- One of two cheeks that hold the inner end of a brace on the central column of a vehicle stand.
- Datum: axis of the M12 brace bolt, horizontal, 52 mm from the column's axis.
- Column: round tube, 50.8 mm outside; the cheek is joined to it for life.
- Brace: 7.94 mm thick, centred between the cheeks. The cheek's inner face is 4.2 mm from the brace's mid-plane.
- A 24 mm washer or the bolt's head bears on the outer face.
- Load: half the brace's pull, 15.4 kN, outward and 3° below level.
- Needed: 18,000 a year, which can pay for a die.

At 18,000 a year a flat blank from a die is the cheapest shape, so the ear is 4.76 mm S355 plate, blanked and pierced in one tool. It has no hand: the same piece serves on either side of the brace.

Its root ends 26.95 mm from the bolt, where the inner edge just meets the round column. The outer edge stands 1.3 mm off, which the weld fills. The 38 mm height gives the weld its length and leaves 122 mm² beside the 12.4 mm hole, or 126 MPa. The nose runs 16 mm past the bolt. That leaves 9.8 mm of steel beyond the hole, sheared at 165 MPa on two planes. The corners are rounded to 3 mm.

CAD program (CadQuery, mm):

```python
"""Ear."""

import cadquery as cq
from math import sqrt

PLATE = 4.76
BOLT_HOLE = 12.4
COLUMN_D = 50.8
EAR_BOLT_R = 52
EAR_H = 38
EAR_NOSE = 16
EAR_CORNER = 3
EAR_GAP = 8.4
EAR_ROOT = EAR_BOLT_R - sqrt(COLUMN_D**2 - EAR_GAP**2) / 2

result = (
    cq.Workplane("XY", origin=(-EAR_ROOT, 0, 0))
    .box(EAR_ROOT + EAR_NOSE, EAR_H, PLATE, centered=(False, True, False))
    .edges("|Z")
    .fillet(EAR_CORNER)
    .faces(">Z")
    .workplane(origin=(0, 0, 0))
    .hole(BOLT_HOLE)
)
```
